- One of four that hold a hutch to the desk it stands on, screwed across the joint at the back, out of sight.
- Datum: mid-thickness of the desk top's edge, which is 18 mm high and lies between the two units.
- Pilots for 3.5 mm pan-head screws lie 19 and 34 mm above and below the datum, on one vertical line. All faces are flush.
- A 100 N backward push on the hutch top, 524 mm above the joint, gives 52 Nm. The hutch's weight resists about 24 Nm, so each of the four takes about 7.1 Nm in bending.
- The desk stands close to a wall: keep it thin.
- Fitted at home with a screwdriver; dry bedroom.
- 12,000 a year.

Bending across the joint sets the thickness. The weakest section is at an inner screw hole. In 3 mm sheet, 30 mm wide with a 4 mm hole, the section is 26 x 3² / 6 = 39 mm³, and 7,100 / 39 = 182 MPa. DC01 usually yields at about 200 MPa but guarantees only 140, so a weak batch could start to bend and a sample should be loaded. At 2 mm the stress would be 410 MPa and the plate would fold.

The plate is 85 mm long, which leaves 6.5 mm of metal beyond the end holes, more than twice the thickness. That suits punching. The corners have 4 mm radii.

At 12,000 a year a compound die can pierce the four holes and blank the outline in one stroke. Tumbling takes off the burr and zinc plating stops rust. The 4 mm holes give 3.5 mm screws a little room to find their pilots.

The part in FreeCAD (millimetres):

```python
"""Joining plate."""

import FreeCAD as App
import Part
from FreeCAD import Vector

BOARD = 18
PLATE_L, PLATE_W, PLATE_T, PLATE_R, PLATE_HOLE = 85, 30, 3, 4, 4
PLATE_SCREWS = (10, 25)  # above and below the desk top's faces
PLATE_HOLES = tuple(s * (z + BOARD / 2) for s in (-1, 1) for z in PLATE_SCREWS)

plate = Part.makeBox(PLATE_W, PLATE_L, PLATE_T, Vector(-PLATE_W / 2, -PLATE_L / 2, 0))
upright = [e for e in plate.Edges if e.BoundBox.ZLength > PLATE_T / 2]
plate = plate.makeFillet(PLATE_R, upright)

holes = [
    Part.makeCylinder(PLATE_HOLE / 2, PLATE_T + 2, Vector(0, y, -1))
    for y in PLATE_HOLES
]
result = plate.cut(holes)
Part.show(result)
```
